When a robotic mower backs into a wall, this bar must take the blow before the tail does. Measure from the middle of the frame's flat rear wall, 178 mm above the ground: the bar's two ends butt against that wall 172.5 mm to either side, each over a welded plug that is turned to suit the bar and enters it by 24 mm. On the way out it passes through the plastic body, whose outer face lies 12 mm aft, in rubber grommets made for a 20 mm round section. The tail of the shell, higher up, reaches 49 mm aft. Both drives at their peak push with 750 N, which may all land in the middle of the bar. It lives outdoors, is hosed down, and 500 are needed a year.

The grommets call for 20 mm round, and two plugged ends suggest one bent tube. I choose 304 stainless, polished to shine like chrome, since a coating would chip at the first wall.

With a 1.5 mm wall the section modulus is 375 mm³. Taken as a simple span of 345 mm, 750 N in the middle gives 750 x 345 / 4 = 65 N m, or 172 MPa. That is under the 205 MPa yield of 304, and the stiff corners relieve it further.

The cross run's centreline lies 78.6 mm aft, so its outer face is at 88.6 mm, about 40 mm beyond the shell. The two corners have a centreline radius of 30 mm. This leaves 48.6 mm of each leg straight: enough for the 24 mm plug, and the tube is still straight where it passes the body wall, so the grommet closes on it evenly.

The model, in FreeCAD:

```python
"""Rear bar."""

import FreeCAD as App
import Part
from FreeCAD import Vector

BAR_D = 20
BAR_WALL = 1.5
BAR_X = 271.6
BAR_Y = 172.5
BAR_R = 30
PAN_REAR = 193

leg = BAR_X - PAN_REAR


def bent_rod(radius):
    """Solid round rod along the U-shaped path."""
    straight = leg - BAR_R
    half = BAR_Y - BAR_R
    disc = Part.Face(Part.Wire(Part.makeCircle(radius, Vector(0, -BAR_Y, 0), Vector(1, 0, 0))))
    side = disc.extrude(Vector(straight, 0, 0))
    bend = disc.translated(Vector(straight, 0, 0)).revolve(
        Vector(straight, -half, 0), Vector(0, 0, 1), 90
    )
    cross = Part.makeCylinder(radius, 2 * half, Vector(leg, -half, 0), Vector(0, 1, 0))
    others = [bend, cross]
    others += [s.mirror(Vector(0, 0, 0), Vector(0, 1, 0)) for s in (side, bend)]
    return side.multiFuse(others).removeSplitter()


bar = bent_rod(BAR_D / 2).cut(bent_rod(BAR_D / 2 - BAR_WALL))

result = bar.removeSplitter()
Part.show(result)
```
